Three of these in a row form the middle of a flooded model submarine; we need six a year. Take y forward from the aft seam, z up from the axis, angles from the crown.

- Outside 100 mm, seams 200 mm apart.
- The piece behind has a 96 mm bore, 12 mm deep. The piece ahead enters with a 95.8 mm end, 12 mm long, slotted 6.2 mm wide at the bottom.
- M3 screws enter from outside at y = -6: ±40° (deck), ±70° and ±150° (tail).
- Lift-off decks cover everything above z = 28.
- Three 25 mm tubes run 24 mm off axis at 60, 180 and 300°.
- A gearbox is screwed to the aft end: M3, radius 41, at 0, 120 and 240°. Ahead of its face stand three M3 cap heads at radius 30 and the same angles, a 4 mm shaft on the axis that ends at y = 4, and three hooks, 20 mm wide, on the tubes' axes.
- Under the keel: a 25 × 72 × 6 mm bar (M3 at y = 114 and 164) and up to four 25 × 30 × 1 mm plates (M3 at y = 33).

Rubber squeezes it lengthwise with 200 N. No air may stay inside.

The section must be light under water, line up by itself and empty of air. ASA is hardly heavier than water, and six a year suit filament printing, upright on the aft frame. The seams are 45-degree cones, which print without support.

The wall is 2 mm at the joints and 1.6 mm between them; 200 N over about 340 mm² of skin is only 0.6 MPa on average. The aft end is a 95.8 mm spigot, 12 mm long. A 6 mm key in the socket enters the next piece's 6.2 mm slot and sets its roll.

A 2 mm web across the spigot carries the three tube seats, 25.4 mm wide with a tapered mouth, and the gearbox bosses. The skin is thickened along the deck line.

Ballast lies in a 25.5 mm wide channel, open below. Slots in its roof let trapped air up into the hull, and four pairs of 22 × 6 mm slots flood it. All M3 screws go into heat-set inserts.

The part in build123d (millimetres):

```python
"""Hull section."""

from functools import cache
from math import cos, floor, radians, sin
from build123d import *

HULL_R, WALL, SKIN, SECTION_L = 50, 2, 1.6, 200  # the wall at the joints, and between them
BORE_R, SKIN_R = HULL_R - WALL, HULL_R - SKIN
SPIGOT_R, SPIGOT_L, FRAME_R, ARCH_L, WEB = 47.9, 12, 46, 6, 2  # bonded spigot with a ring frame
CLOCK_W, CLOCK_R, CLOCK_PLAY = 6, 46.2, 0.2  # a key in each socket sets the next section's roll within 0.12 degrees
BEAD_R = 51
RIB_R = 50.7
RIB_W = 5
RIB_Y = 103
DECK_Z, RAIL_Z = 28, (24, 31)
SKIN_SCREW_Y = -6
DECK_SCREWS, CAP_SCREWS = (-40, 40), (-150, -70, 70, 150)
FLOOD_ANGLE, FLOOD_SLOT = 155, (22, 6)
KEEL_Z = -42.5
KEEL_W = 25.5
KEEL_BOSS = (8, 5)
KEEL_YS = (17, 176)
KEEL_VENT_W, KEEL_VENT_X, KEEL_END_VENT_L, KEEL_VENT_L, KEEL_VENT_YS = 8, 8.25, 12, 25, (60, 91)
BALLAST_Y = 139
BALLAST_PITCH = 50
TRIM_Y = 33
MODULE = 0.8
WHEEL_TEETH = 48
PINION_TEETH = 12
MOTOR_R = MODULE * (WHEEL_TEETH + PINION_TEETH) / 2
MOTOR_ANGLES, POST_ANGLES = (180, 60, 300), (0, 120, 240)
SPACER_R = 30
MOUNT_R = 41
TUBE_SEAT, TUBE_LEAD_IN = 25.4, 0.8
M3_INSERT = 4
UP, DOWN = (Align.CENTER, Align.CENTER, Align.MIN), (Align.CENTER, Align.CENTER, Align.MAX)
FORWARD = (0, 1, 0)
AHEAD = Rot(-90, 0, 0)
ASTERN = Rot(90, 0, 0)
FLIP = Rot(180, 0, 0)
FAR = 300


def station(y):
    """The plane across the hull at y; its axes are x and z, and it faces astern."""
    return Plane.XZ.offset(-y)


def radial(angle, y, r):
    """A place on the hull whose z points outward."""
    return Rot(0, angle, 0) * Pos(0, y, r)


def polar(angle, r):
    """x and z of a point round the shaft."""
    return r * sin(radians(angle)), r * cos(radians(angle))


def axial(angle, r, y):
    x, z = polar(angle, r)
    return Pos(x, y, z)


def outline(points, plane=Plane.XY):
    with BuildSketch(plane) as sketch:
        with BuildLine():
            Polyline(points, close=True)
        make_face()
    return sketch.sketch


def block(x, y, z, mode=Mode.ADD):
    """A box between the given limits, in the part that is being built."""
    with Locations((x[0], y[0], z[0])):
        Box(x[1] - x[0], y[1] - y[0], z[1] - z[0], align=Align.MIN, mode=mode)


def bore(places, d, depth):
    """Flat-bottomed holes down from each place, in the part that is being built."""
    with Locations(*places):
        Cylinder(d / 2, depth, align=DOWN, mode=Mode.SUBTRACT)


def scarf(r):
    """Sections meet on a cone of 45 degrees, which prints without support: its y at radius r."""
    return r - SPIGOT_R


SPIGOT_END = [(FRAME_R, -SPIGOT_L), (SPIGOT_R - 0.6, -SPIGOT_L), (SPIGOT_R, 0.6 - SPIGOT_L), (SPIGOT_R, 0)]
AFT_BEAD = [(BEAD_R, scarf(BEAD_R)), (BEAD_R, 5), (HULL_R, 7)]
FRAME_END = [(BORE_R, ARCH_L + 2.5), (FRAME_R, ARCH_L)]


def fore_bead(length):
    lip = HULL_R + 0.1
    return [(HULL_R, length - 2), (BEAD_R, length), (BEAD_R, length + scarf(lip)), (lip, length + scarf(lip)), (BORE_R, length + scarf(BORE_R))]


def thin_skin(length):
    """The inside of the skin, aft from the socket."""
    return [(BORE_R, length - SPIGOT_L - 1), (SKIN_R, length - SPIGOT_L - 2), (SKIN_R, ARCH_L + 3)]


def rib(y):
    return [(HULL_R, y - RIB_W / 2), (RIB_R, y - RIB_W / 5), (RIB_R, y + RIB_W / 5), (HULL_R, y + RIB_W / 2)]


def spigot_bosses(angles):
    """Bosses inside the spigot with holes for heat-set inserts."""
    with Locations(*[radial(a, -SPIGOT_L, 41) for a in angles]):
        Box(9, SPIGOT_L - 1, 5.5, align=(Align.CENTER, Align.MIN, Align.MIN))
    bore([radial(a, SKIN_SCREW_Y, BORE_R + 1) for a in angles], M3_INSERT, 6.8)


@cache
def deck_room():
    """What a deck takes from a hull section: the skin above the deck line, forward of the spigot."""
    with BuildPart() as room:
        block((-60, 60), (0, FAR), (DECK_Z, 60))
        with Locations(AHEAD):
            Cylinder(SPIGOT_R, FAR, align=UP, mode=Mode.SUBTRACT)
    return room.part


def rails(length, top):
    """The skin is thicker along the deck line, and stands up inside the deck as a lip."""
    with BuildSketch(station(ARCH_L)) as sketch:
        Circle(BORE_R + 1)
        Circle(FRAME_R, mode=Mode.SUBTRACT)
        with Locations((0, RAIL_Z[0])):
            Rectangle(FAR, top - RAIL_Z[0], align=(Align.CENTER, Align.MIN), mode=Mode.INTERSECT)
    extrude(sketch.sketch, amount=length - SPIGOT_L - ARCH_L - 0.5, dir=FORWARD)


def flood_slots(ys):
    with BuildSketch(*[Plane(radial(side * FLOOD_ANGLE, y, 44)) for side in (1, -1) for y in ys]) as slots:
        SlotOverall(*FLOOD_SLOT, rotation=90)
    extrude(slots.sketch, amount=10, mode=Mode.SUBTRACT)


def keel(floor, screw_ys, vent_ys=()):
    """A channel for ballast and trim plates, open below, sloped at both ends and vented into the hull, with bosses for their inserts."""
    def trough(ys, top, bottom):
        return outline([(ys[0] - top + bottom, bottom), (ys[0], top), (ys[1], top), (ys[1] + top - bottom, bottom)], Plane.YZ)

    wide, high = KEEL_BOSS
    with BuildPart(mode=Mode.PRIVATE) as walls:
        extrude(trough((floor[0] - 0.7, floor[1] + 0.7), KEEL_Z + SKIN, -HULL_R), amount=KEEL_W / 2 + SKIN, both=True)
        for y in screw_ys:
            extrude(trough((y - wide / 2, y + wide / 2), KEEL_Z + high, KEEL_Z + 1), amount=wide / 2, both=True)
        with Locations(AHEAD):
            Cylinder(HULL_R - SKIN / 2, FAR, align=UP, mode=Mode.INTERSECT)
    add(walls.part)
    extrude(trough(floor, KEEL_Z, -BEAD_R), amount=KEEL_W / 2, both=True, mode=Mode.SUBTRACT)
    bore([Pos(0, y, KEEL_Z) * FLIP for y in screw_ys], M3_INSERT, high)
    with BuildSketch(Plane.XY.offset(KEEL_Z + SKIN)) as vents:
        for y, long in [(y, KEEL_END_VENT_L) for y in floor] + [(y, KEEL_VENT_L) for y in vent_ys]:
            with Locations((-KEEL_VENT_X, y), (KEEL_VENT_X, y)):
                SlotOverall(long, KEEL_VENT_W, rotation=90)
    extrude(vents.sketch, amount=-(KEEL_Z + SKIN + HULL_R), mode=Mode.SUBTRACT)


def clock_key(length):
    """The key at the bottom of a socket, with a tapered end."""
    half, aft, fore = CLOCK_W / 2, length - SPIGOT_L - 1, length - 2
    with BuildPart(mode=Mode.PRIVATE) as key:
        extrude(outline([(aft, -BORE_R - 0.5), (aft + 2.5, -CLOCK_R), (fore, -CLOCK_R), (fore, -BORE_R - 0.5)], Plane.YZ), amount=half, both=True)
        extrude(outline([(-half, aft), (half, aft), (half, fore - 2), (half - 1, fore), (1 - half, fore), (-half, fore - 2)]), amount=HULL_R, dir=(0, 0, -1), mode=Mode.INTERSECT)
    add(key.part)


def clock_slot():
    half = (CLOCK_W + CLOCK_PLAY) / 2
    block((-half, half), (-SPIGOT_L, -1), (-HULL_R, 0.6 - CLOCK_R), Mode.SUBTRACT)


BALLAST_SCREW_YS = [BALLAST_Y + side * BALLAST_PITCH / 2 for side in (-1, 1)]

with BuildPart() as hull:
    revolve(outline(SPIGOT_END + AFT_BEAD + rib(RIB_Y) + fore_bead(SECTION_L) + thin_skin(SECTION_L) + FRAME_END[1:]), Axis.Y)
    rails(SECTION_L, RAIL_Z[1])
    add(deck_room(), mode=Mode.SUBTRACT)
    block((-60, 60), (ARCH_L, FAR), (RAIL_Z[1], 60), Mode.SUBTRACT)
    # the frame's web carries the guide tubes and, in the aft section, the gearbox
    with Locations(Pos(0, -SPIGOT_L, 0) * AHEAD):
        Cylinder(FRAME_R + 0.5, WEB, align=UP)
    with Locations(*[axial(a, MOTOR_R, -SPIGOT_L) * AHEAD for a in MOTOR_ANGLES]):
        Cylinder(TUBE_SEAT / 2 + SKIN, 8, align=UP)
    with Locations(*[axial(a, MOUNT_R, -SPIGOT_L) * AHEAD for a in POST_ANGLES]):
        Cylinder(5.5, 7, align=UP)
    spigot_bosses(DECK_SCREWS + CAP_SCREWS)
    bore([axial(a, MOTOR_R, -SPIGOT_L) * ASTERN for a in MOTOR_ANGLES], TUBE_SEAT, 8)
    with Locations(*[axial(a, MOTOR_R, -SPIGOT_L) * AHEAD for a in MOTOR_ANGLES]):
        Cone(TUBE_SEAT / 2 + TUBE_LEAD_IN, TUBE_SEAT / 2, 1.5 * TUBE_LEAD_IN, align=UP, mode=Mode.SUBTRACT)
    bore([axial(a, MOUNT_R, -SPIGOT_L) * ASTERN for a in POST_ANGLES], M3_INSERT, 7)
    bore([axial(a, SPACER_R, -SPIGOT_L) * ASTERN for a in POST_ANGLES], 7, WEB)
    bore([Pos(0, -SPIGOT_L, 0) * ASTERN], 12, WEB)
    bore([axial(a + side * 22, 33, -SPIGOT_L) * ASTERN for a in POST_ANGLES for side in (1, -1)], 7, WEB)
    bore([axial(180, 42, -SPIGOT_L) * ASTERN], 4, WEB)
    keel(KEEL_YS, [TRIM_Y] + BALLAST_SCREW_YS, KEEL_VENT_YS)
    clock_key(SECTION_L)
    clock_slot()
    flood_slots((30, 70, 140, 170))

result = hull.part
```
